At the end of every stroke a gripper's piston has to land softly, 60 times a minute, with about 6 mJ and then a standing 165 N. The cushion for this sits in the end cover round a 9.96 mm rod: from the landing plane, the cover's 15 mm recess runs from 1.0 to 2.5 mm deep, with an undercut 15.8 mm across in its last 0.8 mm, and the piston's face touches between 12.6 and 16 mm diameter. It must stay in place when the piston leaves, go in without tools or glue, and let air get under the piston for the return; conditions are greased, 5 to 50 °C, and 8,000 are needed a year.

It must squeeze into an undercut and then take millions of blows, which suits a tough elastomer. TPU can be injection moulded, and 8,000 a year justify a small mould.

The ring is 14.9 mm outside and 11 mm inside, so it touches neither recess wall nor rod. At its back a bead of 15.7 x 0.6 mm snaps through the 15 mm mouth into the undercut. A chamfer on the bead starts it. The mould parts at the bead's shoulder.

It is 2.5 mm thick, so 1 mm stands out of the cover to be squeezed. Four slots, 2 mm wide and 0.5 mm deep, cross the landing face and lead air under the piston.

The piston touches only from 12.6 to 14.9 mm diameter. Less the slots that is about 40 mm², so the standing pressure is 165 / 40 = 4.1 MPa. The ring will give a little under it.

The model, in build123d:

```python
"""Bumper. The piston lands on z = 0."""

from build123d import *

EDGE = 0.3                      # broken edges and small lead-ins
BUMPER_D, BUMPER_BORE, BUMPER_T, BUMPER_PLAY = 15, 11, 2.5, 0.1
BEAD_D = 15.7
BEAD_T = 0.6
VENT_W, VENT_DEPTH, VENTS = 2, 0.5, 4                       # let the air under a landed piston
UP = (Align.CENTER, Align.CENTER, Align.MIN)
DOWN = (Align.CENTER, Align.CENTER, Align.MAX)


def rims(part, d, z):
    """The round edges of that diameter at that height."""
    return [e for e in part.edges().filter_by(GeomType.CIRCLE) if abs(2 * e.radius - d) < 1e-3 and abs(e.arc_center.Z - z) < 1e-3]


with BuildPart() as bumper:
    with BuildSketch():
        Circle((BUMPER_D - BUMPER_PLAY) / 2)
    extrude(amount=BUMPER_T)
    with Locations((0, 0, BUMPER_T)):
        Cylinder(BEAD_D / 2, BEAD_T, align=DOWN)
    chamfer(rims(bumper, BEAD_D, BUMPER_T), EDGE)
    Hole(BUMPER_BORE / 2)
    with PolarLocations((BUMPER_D + BUMPER_BORE) / 4, VENTS, start_angle=180 / VENTS):
        Box(BUMPER_D - BUMPER_BORE, VENT_W, VENT_DEPTH, align=UP, mode=Mode.SUBTRACT)

result = bumper.part
```
